- Holds a small display and key board upright behind the front of a servo drive.
- Datum: x from the tops of two chassis posts to the right, y from the board's back rearward, z from the board's lower holes up.
- Posts: tapped M3, facing right, at y = 22.4, z = 2 and 30.
- Board: M3 holes at x = 7.5 and 49.5, z = 0 and 32; parts on its back stand up to 4 mm high.
- Keys lie at z = 8, the farthest at x = 41. A firm press is 5 N, rearward; the board should give less than 0.5 mm.
- Room: the case wall is at x = 56, its roof at z = 40, other boards below z = -8, one of them live from the 380 V mains; behind y = 34 this live board reaches up beside the bracket too.
- 3,000 needed each year, in dry cabinet air.

The posts face right and the board faces forward, so an L of sheet with one bend joins them. Laser and brake suit 3,000 a year, and galvanised steel needs no further finish.

The front leg stands 6 mm behind the board, which clears the 4 mm parts. Its four 4.2 mm holes take self-clinching standoffs, so the board is screwed on from the front without loose nuts. These holes lie only 4.5 mm from the leg's upper and lower edges and 5 mm from its end, where M3 standoffs ask for about 6 mm. A sheet with 6 mm all round doesn't fit: its lower edge would lie 2 mm above the live board, and its end 0.5 mm from the case wall. So the standoffs are pressed in with the bent bracket in a fixture, whose steel stops bear on the leg's upper and lower edges and on its end. Without these stops the sheet would bulge there and grip the standoffs less. The foot has two 3.4 mm holes and ends at y = 28.4, 6 mm short of the live board. The nearest gap is below: the bracket's lower edge, at z = -4.5, is 3.5 mm above the same board. The bracket is earthed through its posts, and 380 V mains need 3 mm of air to earth, so it must not reach lower.

The sheet is 1 mm thick and 41 mm high. A 5 N press at the farthest key bends the front leg by 0.15 mm, and the foot's turning adds about 0.18 mm: 0.33 mm in all. The stress at the bend is 5 × 40 / 6.8 = 29 MPa. The front leg ends at x = 54.5, clear of the case wall.

The part in CadQuery (millimetres):

```python
"""Display bracket, in the drive's axes: the brief's datum lies at x = 52.5, y = 11.6, z = 178."""

import cadquery as cq

POWER_X = 52.5
BOARD_T = 1.6
DISPLAY_Y, DISPLAY_X, DISPLAY_Z = 10, (55.5, 106.5), (173.5, 214.5)
DISPLAY_SCREWS, DISPLAY_GAP = [(x, z) for x in (60, 102) for z in (178, 210)], 6
SHEET_T, BRACKET_Y = 1, DISPLAY_Y + BOARD_T + DISPLAY_GAP
BRACKET_SCREWS = [(34, 180), (34, 208)]

BRACKET_CORNERS = [(POWER_X, BRACKET_SCREWS[0][0] + 6), (POWER_X, BRACKET_Y), (DISPLAY_X[1] + 0.5, BRACKET_Y)]

(_, top), (left, bottom), (right, _) = BRACKET_CORNERS

part = (
    cq.Workplane("XY", origin=(0, 0, DISPLAY_Z[0]))
    .moveTo(left, top)
    .lineTo(left, bottom + 2 * SHEET_T)
    .tangentArcPoint((2 * SHEET_T, -2 * SHEET_T))
    .lineTo(right, bottom)
    .lineTo(right, bottom + SHEET_T)
    .lineTo(left + 2 * SHEET_T, bottom + SHEET_T)
    .tangentArcPoint((-SHEET_T, SHEET_T))
    .lineTo(left + SHEET_T, top)
    .close()
    .extrude(DISPLAY_Z[1] - DISPLAY_Z[0])
)

part = part.cut(
    cq.Workplane("YZ", origin=(POWER_X, 0, 0))
    .pushPoints(BRACKET_SCREWS)
    .circle(3.4 / 2)
    .extrude(SHEET_T)
)

# For self-clinching standoffs, pressed in with the leg's upper and lower edges and its end held in a fixture
part = part.cut(
    cq.Workplane("XZ", origin=(0, BRACKET_Y, 0))
    .pushPoints(DISPLAY_SCREWS)
    .circle(4.2 / 2)
    .extrude(-SHEET_T)
)

result = part
```
